In a turning weld fixture, flat steel bars serve as side stops for the work. Each bar needs a support that lifts it off the bed.

- The bar is 30 mm wide and 12 mm thick. Its underside must lie 65 mm above the bed.
- Two M10 screws hold bar and support down together. They enter the bed 90 mm apart, in line with the bar.
- With the fixture on its side, the work leans on the bar's tip with up to 3,200 N, along the bar.
- The bar is slid lengthwise to suit the work, and the support stays in place.
- Spatter falls on it daily.
- We need 400 a year.

The stop must not rock, so the support is a solid block rather than two loose sleeves. It is sawn from S235 bar to 120 x 30 x 65 mm and drilled twice. Nothing about it calls for welding or bending.

The push acts at the middle of the bar, 71 mm above the bed, and tips the block about its outer edge. With 15 mm of steel beyond each screw, the far screw has a lever of 105 mm and carries 3,200 × 71 / 105 = 2.2 kN, which is little for an M10.

The block is as wide as the bar, so the bar rests on its full width wherever it is slid. The holes are 11 mm, so the long screws pass easily.

The model, in CadQuery:

```python
"""Stop riser."""

import cadquery as cq

CLEAR = {3: 3.4, 4: 4.5, 5: 5.5, 6: 6.6, 8: 9, 10: 11, 12: 13.5, 16: 18}
GRID_ROWS = (405, 495)
SIDE_POST_X = sum(GRID_ROWS) / 2
RISER = (120, 30, 65)


def row_holes():
    """Two holes that match the bed's rows."""
    return [(x - SIDE_POST_X, 0) for x in GRID_ROWS]


def make_stop_riser():
    return (
        cq.Workplane("XY")
        .box(*RISER, centered=(True, True, False))
        .faces(">Z")
        .workplane(origin=(0, 0, RISER[2]))
        .pushPoints(row_holes())
        .hole(CLEAR[10])
    )


result = make_stop_riser()
```
